This gear is the middle step between the motor and a drive wheel of a floor robot. There are two robot wheels, so 120,000 gears a year.

It spins on a fixed 3 mm steel pin. All heights count from the motor's seat in the gear case, and thrust faces 6.4 mm in diameter stand at 2.8 and 13.6.

It is driven by a PA6 gear with 12 teeth, module 0.6, shift +0.35, 18.6 mm away, at heights 8.0–13.4. It drives a PA6 gear with 48 teeth, module 0.8, shift −0.35, 24.0 mm away, at heights 3.2–8.2. All teeth are 20°.

The driving gear's shaft also carries a wheel of 11.3 mm tip radius at heights 4–8, which must stay clear. Peak torque here is 0.20 N m, when the robot climbs a door sill, and speed is up to 620 rpm. Greased, closed case.

Torque is the issue here. On a 12-tooth gear of module 0.8, 0.20 N m makes 0.20 / 0.0048 = 42 N at the teeth. The mating face is 5 mm wide, so the root sees about 35 MPa, which acetal stands for short peaks if the roots are rounded. In sharp corners the stress would nearly double, to about acetal's yield of 65 MPa. The small gear's roots therefore have a radius of 0.2 mm: that keeps the peak down to about 50 MPa, and fits in the 0.24 mm that the partner's tips leave free. Acetal also pairs well with the PA6 gears on both sides.

The centre distances give 50 teeth on the large gear. The small one has a +0.35 shift, which prevents undercut and thickens its roots. About 2.5 mm of material remains between root and bore.

The small gear sits low, from 2.9 to 8.8 mm, and covers its partner's full face. Its tip radius is 5.8 mm, so it clears the neighbouring wheel by about 1.5 mm. The large gear lies above it, 4 mm wide, with its web cored to 2 mm from the top. A 6.6 mm hub ends at 13.4 mm. The bore is 3.15 mm.

The part in FreeCAD (millimetres):

```python
"""Second cluster."""

import math
import FreeCAD as App
import Part
from FreeCAD import Vector

STAGES = (0.5, 12, 44), (0.6, 12, 50), (0.8, 12, 48)  # module, teeth of pinion and wheel
TOOTH_SHIFT, BACKLASH = 0.35, 0.12
ROOT_R = 0.2  # rounds the small gear's tooth roots, below the reach of its partner's tips
CASE_H = 14.5
PLANE_B = 8.8
FACE_W = 4
GEAR_SEAT, GEAR_TOP = 2.8, 13.6  # thrust faces in case and cover


def polar(radius, angle):
    return Vector(radius * math.cos(math.radians(angle)), radius * math.sin(math.radians(angle)), 0)


def disc(d, z0, z1):
    return Part.makeCylinder(d / 2, z1 - z0, Vector(0, 0, z0))


def prism(outline, z0, z1):
    return outline.translated(Vector(0, 0, z0)).extrude(Vector(0, 0, z1 - z0))


def pitch_r(module, teeth):
    return module * teeth / 2


def gear_outline(module, teeth, shift):
    """Involute teeth of 20 degrees; one tooth points along +x."""
    pressure, pitch = math.radians(20), pitch_r(module, teeth)
    base, root, tip = pitch * math.cos(pressure), pitch - module * (1.25 - shift), pitch + module * (0.95 + shift)
    thick = module * (math.pi / 2 + 2 * shift * math.tan(pressure)) - BACKLASH / 2

    def half(r):
        roll = math.acos(min(base / r, 1))
        return math.degrees(thick / 2 / pitch + math.tan(pressure) - pressure - math.tan(roll) + roll)

    radii, edges = (root, (root + tip) / 2, tip), []
    for k in range(teeth):
        turn = 360 * k / teeth
        rise, fall = ([polar(r, turn + way * half(r)) for r in radii] for way in (-1, 1))
        edges += [
            Part.Arc(*rise).toShape(),
            Part.LineSegment(rise[2], fall[2]).toShape(),
            Part.Arc(*fall[::-1]).toShape(),
            Part.LineSegment(fall[0], polar(root, turn + 360 / teeth - half(root))).toShape(),
        ]
    return Part.Face(Part.Wire(edges))


def gear_wheel(module, teeth, z, hub):
    """A toothed rim on a web, cored from one face."""
    wheel = prism(gear_outline(module, teeth, -TOOTH_SHIFT), z, z + FACE_W)
    floor, mouth = z + FACE_W / 2, z + FACE_W
    core = disc(module * teeth - 9 * module, floor, mouth).cut(disc(hub, floor, mouth))
    return wheel.cut(core)


gear = gear_wheel(STAGES[1][0], STAGES[1][2], PLANE_B, 6.6)

small_z0 = GEAR_SEAT + 0.1
small = prism(gear_outline(*STAGES[2][:2], TOOTH_SHIFT), small_z0, PLANE_B)
roots = [
    e for e in small.Edges
    if abs(e.CenterOfMass.z - (small_z0 + PLANE_B) / 2) < 1e-3
    and math.hypot(e.CenterOfMass.x, e.CenterOfMass.y) < pitch_r(*STAGES[2][:2])
]
small = small.makeFillet(ROOT_R, roots)

gear = gear.fuse(small)
gear = gear.fuse(disc(6.6, PLANE_B + FACE_W, GEAR_TOP - 0.2))
gear = gear.cut(disc(3.15, 0, CASE_H))

result = gear
Part.show(result)
```
